A round access cover on a robot's upper arm must keep out dust and splash (IP54). It sits in a milled recess 159 mm across with a flat floor, and the opening inside that is 138 mm across. The cover's skirt is 158 mm across and 2.5 mm thick, and hard stops hold it 2 mm above the floor. The stops are 6.4 mm across and stand 68 mm from the centre. Design the seal between skirt and floor; 500 a year are needed.

Floor and skirt are flat and parallel, so a plain flat ring will do, cut from closed-cell foam sheet on a steel-rule die. A 3 mm sheet squeezed to the 2 mm gap gives up a third of its thickness, enough to seal with little force on a plastic cover.

The outside is 158.4 mm, which drops into the 159 mm recess and is centred by its wall. The bore is 150 mm. That makes the ring 4.2 mm wide under a 2.5 mm skirt, so the skirt still has at least 1.9 mm of foam under it when cover and ring sit off centre. The stops reach out to 71.2 mm from the centre and the foam begins at 75, so none is caught under them.

The model, in FreeCAD:

```python
"""Shoulder link gasket."""

import FreeCAD as App
import Part
from FreeCAD import Vector

SHOULDER_CAP_D = 158
LINK_GASKET_FREE = 3  # closed-cell foam, squeezed by a third


def link_gasket_sizes(cap_d):
    return cap_d - 8, cap_d + 0.4


bore, d = link_gasket_sizes(SHOULDER_CAP_D)

gasket = Part.makeCylinder(d / 2, LINK_GASKET_FREE).cut(Part.makeCylinder(bore / 2, LINK_GASKET_FREE))

result = gasket
Part.show(result)
```
